Each shoulder joint of a washed-down robot arm is closed by a rubber lip that presses axially on a ring. This is that ring.

- It lies between a drive flange of 186 mm diameter and a gear of 170 mm diameter, and fills a gap of exactly 5 mm.
- The flange's 140 mm pilot passes through it into the gear and does the centring.
- Twelve M6 screws, 30° apart, and two more at 90° and 270° pass through on a 158 mm circle; the first of the twelve is at 15°. They clamp the stack and carry 840 Nm at peak.
- The lip runs at a diameter of 178 to 180 mm, through ±210° at up to 130°/s.
- An O-ring of 171.5 mm mean diameter seals against the flange side.
- Water and cleaning agents reach the outer edge, which stays in sight.
- The joint's zero mark, a half-round tick 0.8 mm deep, runs across the flange's edge at 270° and must go on across the ring's.
- 2,000 a year.

A lip that's wetted and wiped for years needs a hard, clean face that doesn't rust. Painted or anodised aluminium would wear through, so the ring is stainless steel 304.

It's a flat washer, and a laser cuts it from plate with little work. The fourteen holes of 6.6 mm are drilled in a jig. Both faces are then ground, because the ring sits in the clamped stack: any wedge in its 5 mm would tilt the gear. Polishing finishes the track for the lip.

The outside is 186 mm, flush with the flange, which leaves an 8 mm wide band outside the gear for the seal. The bore is 140.6 mm, 0.3 mm clear of the pilot all round, so the ring never fights the fit between gear and flange. A small half-round tick in the edge continues the joint's zero mark.

The model, in CadQuery:

```python
"""Large seal ring. The bright ring on which the joint's lip seal runs."""

import cadquery as cq

CLEAR = {2.5: 2.9, 3: 3.4, 4: 4.5, 5: 5.5, 6: 6.6, 8: 9, 12: 14}
STEEL_RING = 5
RING_PLAY = 0.3

ring = 93  # blue and steel ring
mark = -90  # where the zero marks meet, in degrees
gear_bolts = 79
gear_screw = 6
gear_pilot = 70

MARK_CUTTER = 3
MARK_DEPTH = 0.8

plate = cq.Workplane("XY").circle(ring).circle(gear_pilot + RING_PLAY).extrude(STEEL_RING)

plate = plate.polarArray(gear_bolts, 15, 360, 12).circle(CLEAR[gear_screw] / 2).cutThruAll()

# Hold the gear on its flange until the drive is bolted into its housing.
plate = plate.polarArray(gear_bolts, 90, 360, 2).circle(CLEAR[gear_screw] / 2).cutThruAll()

# A half-round tick, engraved from the edge of a joint's gap. At the axis's zero it lines up with its partner across the gap;
# one motor turn parts them by 3.6 or more.
plate = (
    plate.polarArray(ring + MARK_CUTTER / 2 - MARK_DEPTH, mark, 360, 1)
    .circle(MARK_CUTTER / 2)
    .cutThruAll()
)

result = plate
```
